Under each motor of a drone is a drum, open below, that houses a speed controller. It needs a lid that also carries away the controller's heat. Datum: the drum's axis and its lower rim.

- The rim is 84 mm outside and 79 mm inside. Four M3 threads lie at the rim's level, 35.5 mm from the axis, at 45° to the arm.
- A foam ring, 77.2 × 83.8 mm and 1.5 mm thick, seals the joint when squeezed to 1 mm.
- The controller is potted onto the lid. Its heat spreader is 52 mm along the arm by 21 mm, and its board has 8.5 mm openings 16 mm either side of the axis, across the arm.
- A spray hanger of about 0.2 kg may be screwed on below at those same two points. Its rubber block is 26 × 45 mm, the long way across the arm, with recesses 7.5 mm wide and 2.5 mm deep over a steel plate.
- IP54, washed daily. 6,000 a year.

Heat has to leave through the lid, so it is metal. With fins, bosses and a dish in one piece, and 6,000 a year, I die-cast it in A380, then drill, tap and paint it.

The controller is potted in a dish 61 mm across and 1.5 mm deep, over a floor of 2.5 mm. Outside are 20 radial fins, 3.5 mm high, that fall away toward the rim. They start 26 mm from the axis, clear of the hanger, and are left out at the four screws.

The lid meets the screw pillars metal to metal. A ledge 1 mm lower holds the foam ring, so the ring is always squeezed from 1.5 to 1 mm however hard the screws are turned. But the four screw holes go right through the lid inside that ring, and metal on metal does not keep water out: the daily wash would creep past dry screws into the drum. So each screw is fitted with a ring of neutral-cure silicone sealant under its head, renewed whenever the lid has been off.

The hanger's two bosses stand 2.5 mm out below, to meet its steel plate, and 3.5 mm above the rim's level inside. That gives 7 mm of M3 thread in blind holes, so no water gets in where a hanger is not fitted.

CAD program (build123d, mm):

```python
"""Pod cover. Closes the drum, and cools the controller that is potted in its dish."""

import math
from build123d import *

POD_R = 42.5
COVER_T, COVER_SCREW_R = 4, 35.5
FINS, FIN_R, FIN_H, FIN_FALL = 24, (26, 38.5), 3.5, 20  # under the cover
POD_GASKET_R = 38.6
POD_GASKET_SEAT = 1
DROP_SCREW_Y = 16
DROP_PLATE_SUNK = 2.5
COARSE = {3: 0.5, 4: 0.7, 5: 0.8, 6: 1}  # metric pitches
Z = Vector(0, 0, 1)


def tan(degrees):
    return math.tan(math.radians(degrees))


def polar(radius, degrees):
    return radius * math.cos(math.radians(degrees)), radius * math.sin(math.radians(degrees))


def ring_of(radius, count, first=0):
    return [polar(radius, first + 360 * k / count) for k in range(count)]


def outline(corners, plane=Plane.XY, radius=0):
    """A face from corners (x, y) or (x, y, radius)."""
    points = [plane.from_local_coords((c[0], c[1], 0)) for c in corners]
    runs = []
    for corner, before, here, after in zip(corners, points[-1:] + points[:-1], points, points[1:] + points[:1]):
        r = corner[2] if len(corner) > 2 else radius
        a, b = (before - here).normalized(), (after - here).normalized()
        half = math.radians(a.get_angle(b)) / 2
        runs.append([here + a * (r / math.tan(half)), here + (a + b).normalized() * (r / math.sin(half) - r), here + b * (r / math.tan(half))] if r else [here])
    edges = []
    for run, following in zip(runs, runs[1:] + runs[:1]):
        edges += [Edge.make_three_point_arc(*run)] if len(run) > 1 else []
        edges += [Edge.make_line(run[-1], following[0])] if (run[-1] - following[0]).length > 1e-6 else []
    return Face(Wire(edges))


def oblong(width, height, x=0, y=0):
    return [(x - width / 2, y - height / 2), (x + width / 2, y - height / 2), (x + width / 2, y + height / 2), (x - width / 2, y + height / 2)]


def prism(corners, start, end, plane=Plane.XY, radius=0, draft=0, mode=Mode.ADD):
    """Extrudes an outline along the plane's normal; with draft it narrows from start to end."""
    way = plane.z_dir * math.copysign(1, end - start)
    face = outline(corners, plane.offset(start), radius)
    if face.normal_at().dot(way) < 0:
        face = outline(corners[::-1], plane.offset(start), radius)
    return extrude(face, amount=abs(end - start), taper=draft, mode=mode)


def turned(profile, at=(0, 0, 0), along=Z, mode=Mode.ADD):
    """Revolves a profile of (radius, height) about an axis."""
    frame = Plane(origin=at, z_dir=along)
    return revolve(outline(profile, Plane(origin=at, x_dir=frame.x_dir, z_dir=-frame.y_dir)), Axis(at, along), mode=mode)


def post(d, start, end, at=(0, 0, 0), along=Z, draft=0, mode=Mode.ADD):
    """A round boss or hole, d across at its start; with draft it narrows toward its end."""
    return turned([(0, start), (d / 2, start), (d / 2 - abs(end - start) * tan(draft), end), (0, end)], at, along, mode)


def hole(at, along, d, depth):
    return {"at": tuple(at), "along": tuple(along), "d": d, "depth": depth}


def tapped(at, along, size, thread, depth=None):
    return {**hole(at, along, round(size - COARSE[size], 2), depth or thread + 3 * COARSE[size]), "tap": size, "tap_depth": thread}


def drill(holes):
    """Drilled and tapped holes, with the drill's point."""
    for h in holes:
        r = h["d"] / 2
        mouth = [(h["tap"] / 2, 0), (h["tap"] / 2, h["tap_depth"]), (r, h["tap_depth"])] if "tap" in h else [(r, 0)]
        turned([(0, 0), *mouth, (r, h["depth"]), (0, h["depth"] + r * tan(31))], h["at"], h["along"], Mode.SUBTRACT)


COVER_SCREWS = ring_of(COVER_SCREW_R, 4, 45)
COVER_DISH, DROP_BOSS_D, DROP_BOSS_TOP = 1.5, 7.5, 3.5
DROP_HOLES = [(0, -DROP_SCREW_Y), (0, DROP_SCREW_Y)]
COVER_HOLES = [*(hole((x, y, 0), -Z, 3.4, 5) for x, y in COVER_SCREWS), *(tapped((x, y, -COVER_T - DROP_PLATE_SUNK), Z, 3, 7, 8) for x, y in DROP_HOLES)]  # the lid's screws are sealed with silicone under their heads; the spray hanger's (DROP) holes are blind
drilled = True

r, ledge = POD_R - 0.6, -POD_GASKET_SEAT
with BuildPart() as fin:  # it falls away toward the rim
    prism(oblong(FIN_R[1] - FIN_R[0], 2.4, sum(FIN_R) / 2), -COVER_T, -COVER_T - FIN_H, radius=1, draft=6)
    split(bisect_by=Plane(origin=(FIN_R[1], 0, -COVER_T - 0.5), z_dir=(-tan(FIN_FALL), 0, 1)), keep=Keep.TOP)
with BuildPart() as cover:
    turned([(0, -COVER_T), (r - 0.1, -COVER_T, 1), (r, ledge), (POD_GASKET_R, ledge), (POD_GASKET_R - 0.1, 0), (31, 0), (30.5, -COVER_DISH), (0, -COVER_DISH)])
    for x, y in DROP_HOLES:
        post(DROP_BOSS_D, -COVER_DISH, DROP_BOSS_TOP, (x, y, 0), draft=4)
        post(DROP_BOSS_D, -COVER_T, -COVER_T - DROP_PLATE_SUNK, (x, y, 0), draft=6)
    add([Rot(0, 0, 360 * k / FINS) * fin.part for k in range(FINS) if 360 * k / FINS % 90 != 45])  # none where the screws are
    drill(COVER_HOLES if drilled else [])

result = cover.part
```
